- Job: carry a robot arm on a stand and hold the drive of its first, vertical axis. Heights are from the stand.
- Stand: six M6 screws from below on a 130 mm circle, two 6 mm dowels on 155 mm; foot up to 190 mm across.
- Drive: 92 mm housing whose rim rests at 102 mm; the drive hangs down to 36 mm and its plugs to 20 mm. Four pairs of radial M4 screws, 10° apart in each pair, and a 5 mm radial dowel standing out 3.5 mm, all at 97.5 mm.
- A stop block, 5.5 mm wide and 36° long on a 99.7 mm circle, sits beside the housing from 94 mm up; two M3 screws from below, 28° apart on that circle, hold it down. The stop dog on the drive's output turns above it, with a tooth that reaches out to 105 mm across and down to 104 mm.
- A 130 mm light ring snaps on at 93 mm. Its LED strip needs a 109 mm seat up to 107 mm, and a way for its lead.
- Underneath: a 118 mm connector plate, four M3 screws on 111 mm, 6 mm of depth for plate and sockets.
- Load: strikes of 650 N m, turning or tilting.
- 40 a year, indoors.

A round part with a large hole through it is turned from thick 6061-T6 tube, then drilled, milled and anodised.

The body is a cone, 143 mm at the foot and 130 mm under the light ring, with a wall of about 2 mm. A 650 N m tilt gives 650,000 / (π × 64² × 2) = 25 MPa there, so more wall would only add mass.

The foot is 168 mm across and 10 mm thick at its rim. Inside, it rises to between 14 and 19 mm, which leaves room for 11 mm of M6 thread in blind holes. The tilt loads the worst screw with 2 × 650 / (6 × 0.065) = 3.3 kN. In a turning strike the two dowels alone would carry 4.2 kN each, or 70 MPa on 6 × 10 mm. Pockets between and outside the screws save mass.

At the top, a thick collar takes the housing, the counterbored radial screws and the stop block's pocket; a second pocket, 100° round, stays empty. At 5 kN a screw and friction of 0.15, the radial screws hold 8 × 750 N × 46 mm = 276 N m of tilt, so a full strike can shift the housing in the collar. After about 0.25 mm the screws bear in their 4.5 mm holes, and the two farthest take (650 − 276) / (2 × 0.092) = 2.0 kN each in shear, a third of what an M4 of grade 12.9 carries. So the drive stays in, but after such a strike its rim must be seated again with new screws at 4 N m, and the arm recalibrated. A thin lip above the collar carries the LED strip.

The part in CadQuery (millimetres):

```python
"""Pedestal."""

import math
import cadquery as cq

SPAN = (104, 176, 165, 220, 138, 214, 125)  # floor, base ring, shoulder, upper arm ring, elbow, forearm ring, wrist, last ring
RING_WALL = 1.5
BASE_RING = 130
BEAD, BEAD_DEPTH, RIM_TOP = 1.2, 1, 2.7  # the ring's bead snaps in behind a rim
FOOT_D, FOOT_H, CONE_D = 168, 10, 143
FOOT_DOWEL, FOOT_DOWEL_PCD = 6, 155
CONE_WALL, DECK = 2, 3
KNEE = (14, 17.5, 19)  # heights of the ring inside the foot that takes the screws
FOOT_POCKETS = ((135, 12, 7.5, 30), (130, 6, 15.5, 30), (157, 6, 7.5, 0))  # six of each under the foot: circle, width, depth, angle of the first
FOOT_POCKET_ARC = 40
FOOT_SCREW, FOOT_SCREWS, FOOT_PCD, FOOT_THREAD = 6, 6, 130, 11  # bolted from below
PLATE_D, PLATE_T, PLATE_RECESS, PLATE_PCD, PLATE_SCREW, FOOT_BORE = 118, 1.5, 6, 111, 3, 105
PITCH = {2: 0.4, 2.5: 0.45, 3: 0.5, 4: 0.7, 5: 0.8, 6: 1}  # ISO metric coarse
CLEAR = {2: 2.4, 2.5: 2.9, 3: 3.4, 4: 4.5}  # ISO 273 clearance holes
SINK = {2: 4.2, 2.5: 5, 3: 6, 4: 7.5}  # counterbores
EDGE = 0.3  # lead-in chamfer
LIP = 1.5
CORNER = 1.5  # left by the mill
BLOCK_W, BLOCK_FLOOR, BLOCK_PLAY = 5.5, 1, 0.1  # the block lies in a pocket, whose ends take the blow
BLOCK_SCREW = 3
BLOCK_SCREW_AT = 14
BLOCK_STEP = 100  # degrees between the collar's two pockets; the pedestal has a block in the first only
INDEX_L = 10
INDEX_PROUD = 3.5
INDEX_PLAY = 0.02
UNDER_HEAD = 3.5  # collar wall under the head of a radial screw
LEAD_HOLE = 3
NECK_AT = 90


class Drive:
    """One size of drive. z runs along the axis toward the output, from the mouth of the link that holds the motor."""

    def __init__(s, band, ledge, z_ledge, z_gear, n, group_at, group, screw, index, block_at, block_arc, stator):
        s.band, s.ledge, s.z_ledge, s.z_gear = band, ledge, z_ledge, z_gear
        s.screw, s.index = screw, index
        s.block_at, s.block_arc = block_at, block_arc
        s.pilot = stator + 7
        s.rim = s.pilot / 2 + 0.7
        s.lip = s.ledge / 2 - LIP
        s.block_pcd = s.rim + s.lip
        s.z_radial = s.z_gear / 2
        # the radial screws stand in groups, so that a driver passes the links' necks
        s.radials = [group_at + 2 * k * 360 / n + angle for k in range(n // 2) for angle in group]
        s.notch_r = s.ledge / 2 - 0.8


def polar(r, angle):
    return r * math.cos(math.radians(angle)), r * math.sin(math.radians(angle))


LARGE = Drive(
    band=22, ledge=109, z_ledge=14, z_gear=9,
    n=8, group_at=44, group=(-5, 5), screw=4,
    index=5, block_at=175, block_arc=36,
    stator=85)
PEDESTAL_H = SPAN[0] - LARGE.band / 2


def outline(outside, inside):
    """The section of a turned piece. Both lists run toward +z; a corner is radius, z and perhaps a chamfer."""
    corners, points = [*outside, *inside[::-1]], []
    for k, (r, z, *cut) in enumerate(corners):
        for r2, z2, *_ in (corners[k - 1], corners[(k + 1) % len(corners)]) if cut else ():
            part = cut[0] / math.hypot(r2 - r, z2 - z)
            points.append((r + (r2 - r) * part, z + (z2 - z) * part))
        points += [] if cut else [(r, z)]
    return points


def arc_slots(z, depth, pcd, width, angle, places):
    """Round-ended bands along a bolt circle, with their middles at the given angles."""
    inner, outer = (pcd - width) / 2, (pcd + width) / 2
    slots = cq.Workplane(origin=(0, 0, z))
    for at in places:
        start, end = at - angle / 2, at + angle / 2
        slots = (
            slots.moveTo(*polar(inner, start))
            .threePointArc(polar(inner, at), polar(inner, end))
            .tangentArcPoint(polar(outer, end), relative=False)
            .threePointArc(polar(outer, at), polar(outer, start))
            .tangentArcPoint(polar(inner, start), relative=False)
            .close()
        )
    return slots.extrude(depth)


def circle(pcd, z, count, diameter, depth, start=0):
    """Round holes on a bolt circle, from z upward."""
    return (
        cq.Workplane(origin=(0, 0, z))
        .polarArray(pcd / 2, start, 360, count)
        .circle(diameter / 2)
        .extrude(depth)
    )


def thread_depth(size, engaged):
    return round(engaged + 1.5 * PITCH[size] + 0.05, 1)


def drill_depth(size, engaged):
    return round(thread_depth(size, engaged) + 1.5 * PITCH[size] + 0.1, 1)


def collar(s, ring):
    """What a light ring covers. Outside: the bead's groove, its rim and the light strip's ledge. Inside: the housing's seat, and the track of the stop dog."""
    rim = ring / 2 - RING_WALL - 0.05
    outside = [(rim - BEAD_DEPTH, 0), (rim - BEAD_DEPTH, BEAD), (rim, BEAD), (rim, RIM_TOP, 0.5), (s.ledge / 2, RIM_TOP), (s.ledge / 2, s.z_ledge, EDGE)]
    inside = [(s.pilot / 2, s.z_gear, EDGE), (s.lip, s.z_gear), (s.lip, s.z_ledge)]
    return outside, inside


def index_slot(s):
    """Its outer end, width and floor."""
    return s.pilot / 2 + INDEX_PROUD + CORNER, s.index + INDEX_PLAY, s.z_radial - s.index / 2 - 0.5


def collar_cuts(s):
    """Radial screws, the pockets of the stop blocks, the slot for the housing's dowel and the way for the light strip's lead."""
    blocks = [s.block_at + k * BLOCK_STEP for k in range(2)]
    cuts = arc_slots(BLOCK_FLOOR, s.z_gear - BLOCK_FLOOR, s.block_pcd, BLOCK_W + BLOCK_PLAY, s.block_arc, blocks)
    cuts = cuts.union(
        cq.Workplane(origin=(0, 0, -DECK))
        .pushPoints([polar(s.block_pcd / 2, at + side * BLOCK_SCREW_AT) for at in blocks for side in (-1, 1)])
        .circle(CLEAR[BLOCK_SCREW] / 2)
        .extrude(BLOCK_FLOOR + DECK)
    )

    end, width, floor = index_slot(s)
    cuts = cuts.union(
        cq.Workplane(origin=(end - INDEX_L / 2, 0, floor))
        .box(INDEX_L, width, s.z_gear - floor, centered=(True, True, False))
        .edges("|Z")
        .fillet(CORNER)
        .rotate((0, 0, 0), (0, 0, 1), NECK_AT)
    )

    seat = cq.Workplane("YZ", origin=(s.pilot / 2 + UNDER_HEAD, 0, s.z_radial))
    screw = seat.circle(SINK[s.screw] / 2).extrude(s.band)
    screw = screw.union(
        cq.Workplane("YZ", origin=(s.pilot / 2 - 1, 0, s.z_radial))
        .circle(CLEAR[s.screw] / 2)
        .extrude(UNDER_HEAD + 1)
    )
    for angle in s.radials:
        cuts = cuts.union(screw.rotate((0, 0, 0), (0, 0, 1), angle))

    return cuts.union(
        cq.Workplane(origin=(s.notch_r, 0, -DECK - 1)).circle(LEAD_HOLE / 2).extrude(s.band + DECK)
    )


def pedestal_section():
    """z = 0 is the mouth, where the light ring snaps on, 93 mm above the stand."""
    floor, (outside, inside) = -PEDESTAL_H, collar(LARGE, BASE_RING)
    wall = CONE_D / 2 - CONE_WALL - 1.2
    knee = [(r, floor + z) for r, z in zip((FOOT_BORE / 2, FOOT_PCD / 2 - FOOT_SCREW + 1, wall), KNEE)]
    return ([(FOOT_D / 2, floor, 0.5), (FOOT_D / 2, floor + FOOT_H, 1), (CONE_D / 2, floor + FOOT_H), (BASE_RING / 2, 0), *outside],
            [(PLATE_D / 2 + 0.5, floor, 0.5), (PLATE_D / 2 + 0.5, floor + PLATE_RECESS), (FOOT_BORE / 2, floor + PLATE_RECESS), *knee,
             (wall, floor + KNEE[-1] + 6), (BASE_RING / 2 - CONE_WALL, -DECK), (LARGE.pilot / 2, -DECK, EDGE), *inside])


floor = -PEDESTAL_H
pedestal = (
    cq.Workplane("XZ")
    .polyline(outline(*pedestal_section()))
    .close()
    .revolve(360, (0, 0, 0), (0, 1, 0))
    .cut(collar_cuts(LARGE))
)
for pcd, width, depth, first in FOOT_POCKETS:
    places = [first + k * 360 / FOOT_SCREWS for k in range(FOOT_SCREWS)]
    pedestal = pedestal.cut(arc_slots(floor, depth, pcd, width, FOOT_POCKET_ARC, places))

result = (
    pedestal
    .cut(circle(FOOT_DOWEL_PCD, floor, 2, FOOT_DOWEL, FOOT_H, 90))
    .cut(circle(FOOT_PCD, floor, FOOT_SCREWS, FOOT_SCREW, drill_depth(FOOT_SCREW, FOOT_THREAD)))
    .cut(circle(PLATE_PCD, floor + PLATE_RECESS, 4, PLATE_SCREW, drill_depth(PLATE_SCREW, 6 - PLATE_T), 45))
)
```
